Insulator for seven spring contacts in the live half of a motor connection: 13 A, 500 V AC. Datum: its front face, depths measured back.

- Plate bore 25 mm. A retaining ring for 25 mm shafts, 1.2 thick, bears on the plate at depth 6.5.
- Plate's rear seat at depth 17.3, opening 32 × 29.62, set 0.35 off centre. The block must fit one way round.
- O-ring 24.5 × 1.5 in a 27.3 gland, depth 14.8 to 17.3, mouth coned to 28.1. It is slid on from the front.
- Contacts: one central, six on radius 8.2. Body 5.4 mm; tip 24 above its shoulder, at least 1.5 below the face. Press stem 3.24 mm, 5.5 long, barb 3.28.
- Contacts push back with 29 N in all.
- Wiring space ends at depth 58.8; leave 20 for wires.
- Creepage 5 mm between ways; -25 to 60 °C; 200 a year.

PEI resists flame and heat beside 500 V contacts. At 200 a year it is turned from rod, then drilled and reamed, without a mould.

Each contact hole is 5.5 mm and 26 deep, so tips rest 2 mm below the face. Below it a 3.2 mm hole grips the stem over 5.5 mm, for a length of 31.5. In front, with the halves apart, the surface path between ways is at least 8.2 - 5.5 + 2 + 2 = 6.7 mm; behind, 8.2 - 3.2 = 5.0 mm of plastic lies between the holes.

The 24.88 mm shaft has a 23.9 × 1.3 groove at depth 5.3, whose ring takes the push. Only 1.0 mm of wall remains there beside the outer holes, the thinnest place. Behind the groove a 20° lead-in with a rounded crest saves the O-ring from a sharp edge, and a 27.1 mm step pushes it into its gland.

The 31 mm flange starts at 17.45, leaving 0.15 mm of end play. Its flats, at 14.4 and 15.1, key the block.

CAD program (build123d, mm):

```python
"""Master power block."""

from math import cos, radians, sin, tan
from types import SimpleNamespace as Sizes
from build123d import *

def circle_of(count, radius, start=0):
    angles = [radians(start + 360 * i / count) for i in range(count)]
    return [(radius * cos(a), radius * sin(a)) for a in angles]


MASTER = Sizes(name="Master", body="master", thick=56, hand=-1, well=1.2, ring_floor=1.2, ring=25, lug=4.8, block_face=5.3)
POWER = Sizes(name="Power", end=-1, pattern=[(0, 0)] + circle_of(6, 8.2, 90),
              hole=5.5, seat=26, recess=2, bore=4.3, guide=6, nose=3.8, grooves=4, vent=1.5,
              ball=4, spring_hole=3.5, spring=3.3, spring_wire=0.4, coils=8,
              tip=4, tip_round=0.4, collar=5, sink=3.5, shank=3.2, tail=3, cup=2.3, wire=2.6,
              receptacle_x=42.5, insert=[(0, 0)] + circle_of(6, 7.1), contact=2.4, contact_recess=3,
              pinout=(0, 5, 4, 3, 2, 1, 6))
BLOCK, BLOCK_PLAY, BLOCK_END_PLAY, BLOCK_EDGE = 25, 0.12, 0.15, 0.3
RING_GROOVE_DEPTH = 0.55
RING_GROOVE_WIDTH = 1.3
RING_THICK = 1.2
BLOCK_FLANGE, BLOCK_FLATS, KEY_OFFSET, SEAT_DEPTH = 31, 29.5, 0.35, 12  # flats off centre: a block fits one way round
SEAT_LENGTH = 32
TOOL_BLOCK_LENGTH = 9
GLAND_LEAD = 0.7
BLOCK_STEP = 27.1  # pushes the O-ring past the lead-in
BLOCK_LEAD, BLOCK_LEAD_ANGLE, BLOCK_LEAD_ROUND = 0.8, 20, 0.5  # lead-in from the groove onto the O-ring's seat, after ISO 3601-2
STEM = 5.5


def block_length(half, circuit):
    return circuit.seat + STEM if half is MASTER else TOOL_BLOCK_LENGTH


def counterbores(half, circuit):
    """Places, diameter and depth of the holes round the spring contacts; the second choice is for the mating half's block, with fixed pins."""
    return (circuit.pattern, circuit.hole, circuit.seat) if half is MASTER else (circuit.pattern[1:], circuit.collar, circuit.sink)


HANGING = (Align.CENTER, Align.CENTER, Align.MAX)


def drill(plane, places, d, depth):
    with Locations(plane), Locations(*places):
        Cylinder(d / 2, depth, align=HANGING, mode=Mode.SUBTRACT)


def turn(*profile):
    """Revolves a section of (diameter, z) points about z."""
    with BuildSketch(Plane.XZ) as section:
        Polygon(*[(d / 2, z) for d, z in profile], align=None)
    revolve(section.sketch, Axis.Z)


def block_profile(half, circuit):
    """The outside of a block, from its face at z = 0 to its back."""
    d, nose, root = BLOCK - BLOCK_PLAY, half.ring - BLOCK_PLAY, half.ring - 2 * RING_GROOVE_DEPTH
    groove, flange = RING_THICK - half.ring_floor - half.block_face, -SEAT_DEPTH - BLOCK_END_PLAY - half.block_face
    groove_end, foot = groove - RING_GROOVE_WIDTH, d - 2 * BLOCK_LEAD * tan(radians(BLOCK_LEAD_ANGLE))
    return [(nose - 2 * BLOCK_EDGE, 0), (nose, -BLOCK_EDGE), (nose, groove), (root, groove),
            (root, groove_end), (foot, groove_end), (d, groove_end - BLOCK_LEAD),
            (d, flange + GLAND_LEAD), (BLOCK_STEP, flange + GLAND_LEAD), (BLOCK_STEP, flange),
            (BLOCK_FLANGE, flange), (BLOCK_FLANGE, -block_length(half, circuit))]


half = MASTER
circuit = POWER

profile, length = block_profile(half, circuit), block_length(half, circuit)
crest = profile[6][1]  # of the O-ring's lead-in
with BuildPart() as block:
    turn((0, 0), *profile, (0, -length))
    fillet(min(block.edges(), key=lambda edge: abs(edge.center().Z - crest)), BLOCK_LEAD_ROUND)
    with Locations((0, KEY_OFFSET)):
        Box(SEAT_LENGTH, BLOCK_FLATS, length, align=HANGING, mode=Mode.INTERSECT)
    drill(Plane.XY, circuit.pattern, circuit.shank, length)
    if half is MASTER or circuit.sink:
        drill(Plane.XY, *counterbores(half, circuit))

result = block.part
```
